The central oil pump of a laser cutter hangs on the front of a cross tube in the machine's welded steel frame, but its screw holes come out below the tube. This part bridges the difference.

The tube is 100 mm square, with corners rounded to 7.5 mm. Datum: the lower edge of its front face, at the pump's middle. The pump's two 6.6 mm holes lie 38 mm below the datum and 98.5 mm to each side, in a flange 6 mm thick and 215 mm wide. The flange's lower edge is 7 mm below the holes. The pump's back is flat and reaches from 45 mm below the datum to 55 mm above, so it overlaps the tube.

Full of oil, the pump weighs 4.3 kg, with its centre about 62 mm in front of its back. It must come off for service from the front. The frame is stress-relieved and painted after welding. One per machine, 300 a year.

Because the screw holes lie 38 mm below the tube, something has to reach down to them and still fit behind the pump's flat back. A flat plate does both. I laser-cut it from 6 mm S235, tap it in a jig and weld it to the tube, before the frame is relieved and painted.

The plate is 225 mm wide and 143 high. It covers 80 mm of the tube's face, ending 20 mm below the top, clear of the rounded corner. The other 63 mm hang below and leave 25 mm of steel under the hole centres.

The thickness comes from the thread: 6 mm gives M6 six full turns, so the pump unscrews from the front with no nuts behind. M6 x 12 screws end flush with the back.

The pump tips about its flange's lower edge, only 7 mm below the screws. They pull with 42 x 62 / 7 = 370 N together. Where the plate leaves the tube, 42 x 62 / 1350 mm³ gives 2 MPa.

The model, in build123d:

```python
"""Pump plate.

The origin lies 180 mm below the brief's datum and 6 mm in front of it, on the face that the pump sits against.
x runs to the right as seen from the front, y up, z toward the pump.
"""

from build123d import *

def both(half):
    return (-half, half)


BED_Z = 600  # top of girders and cross tubes
PUMP = (215, 250, 125)
PUMP_Z = 320
PUMP_HOLES = [(x, 142) for x in (-98.5, 98.5)]
PUMP_PLATE_T = 6
UP = (0, 0, 1)
RIGHT = (1, 0, 0)
REAR = (0, 1, 0)
CUT = Mode.SUBTRACT


def profile(axis, at, points):
    plane = {"X": Plane.YZ.offset(at), "Y": Plane.XZ.offset(-at), "Z": Plane.XY.offset(at)}[axis]
    with BuildSketch(plane) as sketch:
        with BuildLine():
            Polyline(*[p[:2] for p in points], close=True)
        make_face()
        for u, v, radius in (p for p in points if len(p) == 3):
            fillet(sketch.vertices().sort_by_distance((u, v, 0))[0], radius)
    return sketch.sketch


def prism(axis, points, span, mode=Mode.ADD):
    extrude(profile(axis, min(span), points), amount=max(span) - min(span), dir={"X": RIGHT, "Y": REAR, "Z": UP}[axis], mode=mode)


def oblong(u, v, *radius):
    return [(u[0], v[0], *radius), (u[1], v[0], *radius), (u[1], v[1], *radius), (u[0], v[1], *radius)]


def rods(axis, centres, d, span, mode=Mode.ADD):
    mid = sum(span) / 2
    with Locations(*[{"X": (mid, u, v), "Y": (u, mid, v), "Z": (u, v, mid)}[axis] for u, v in centres]):
        Cylinder(d / 2, max(span) - min(span), rotation={"X": (0, 90, 0), "Y": (90, 0, 0), "Z": (0, 0, 0)}[axis], mode=mode)


with BuildPart() as plate:
    prism("Z", oblong(both(PUMP[0] / 2 + 5), (PUMP_HOLES[0][1] - 25, BED_Z - PUMP_Z - 20), 6), (-PUMP_PLATE_T, 0))
    rods("Z", PUMP_HOLES, 6, (-PUMP_PLATE_T, 0), CUT)

result = plate.part
```
